Users open a kitchen pull-out bin by this part, which also ties the tops of the two front posts. The posts are flat bars, 3 mm thick and 225 mm apart between centres, and their front edges are the datum. The part sits with its middle 10 mm below their tops. At that height the front of a bucket stands 14 mm ahead of the datum, and the cabinet door allows 70 mm. Higher up the bucket widens: its collar, from 3 mm above the post tops, stands 18 mm ahead of the datum, and its rim, from 33 mm above them, 23 mm. Four fingers, together 80 mm wide and 18 mm thick, must fit behind it, and it must take a 150 N forward pull at its middle. Hands are often wet. 60,000 a year are needed, in full view.

The part has to pass close round the bucket and still leave room for a hand, so it is a U whose front bows forward in the middle.

The flat pieces beside the corners have their inner face 15 mm ahead of the posts, 1 mm clear of the bucket. The bow adds 26 mm, which puts the front at 44 mm. Behind it are 27 mm in the middle and 21 mm at the edges of an 80 mm hand. The fingers go in from below; from above, the rim leaves only 18 mm in the middle and 12 mm at the edges.

The bar is 20 x 3 mm S355, bent the easy way. Taken as pin-ended, it sees 150 x 225 / 4 / 30 = 281 MPa, under the 355 MPa yield.

The corners have an 8 mm centreline radius and the bow 135 mm. Straight lengths of 6 mm separate the opposed bends of the bow, and 8.5 mm at each end gives a square butt on the post's edge. Polish and chrome follow after welding.

The model, in CadQuery:

```python
"""Handle."""

import cadquery as cq
from math import cos, radians, sin

BAR_W, BAR_T, BAR_EDGE, BEND_R = 20, 3, 0.5, 8
FRAME_W = 228
HANDLE_DEPTH = 18
BOW_R, BOW_ANGLE, BOW_ROOT_R, BOW_FLANK = 135, 32, 15, 6
SIDE_X = (FRAME_W - BAR_T) / 2
HANDLE_LEG = HANDLE_DEPTH - BAR_T / 2 - BEND_R
HANDLE_FLAT = SIDE_X - BEND_R - (BOW_R + BOW_ROOT_R) * sin(radians(BOW_ANGLE)) - BOW_FLANK * cos(radians(BOW_ANGLE))
HANDLE_PATH = [(HANDLE_LEG, -90, BEND_R), (HANDLE_FLAT, BOW_ANGLE, BOW_ROOT_R), (BOW_FLANK, -2 * BOW_ANGLE, BOW_R),
               (BOW_FLANK, BOW_ANGLE, BOW_ROOT_R), (HANDLE_FLAT, -90, BEND_R), (HANDLE_LEG, 0, 0)]

heading = -90
path = cq.Workplane("XY").moveTo(SIDE_X, 0)
for straight, angle, radius in HANDLE_PATH:
    path = path.polarLine(straight, heading)
    if angle:
        chord = 2 * radius * sin(radians(abs(angle) / 2))
        chord_angle = radians(heading + angle / 2)
        path = path.tangentArcPoint((chord * cos(chord_angle), chord * sin(chord_angle)))
        heading += angle
path = path.wire()

section = cq.Sketch().rect(BAR_W, BAR_T).vertices().fillet(BAR_EDGE)

bar = (
    cq.Workplane(cq.Plane(origin=(SIDE_X, 0, 0), xDir=(0, 0, 1), normal=(0, -1, 0)))
    .placeSketch(section)
    .sweep(path)
    .clean()
)

result = bar
```
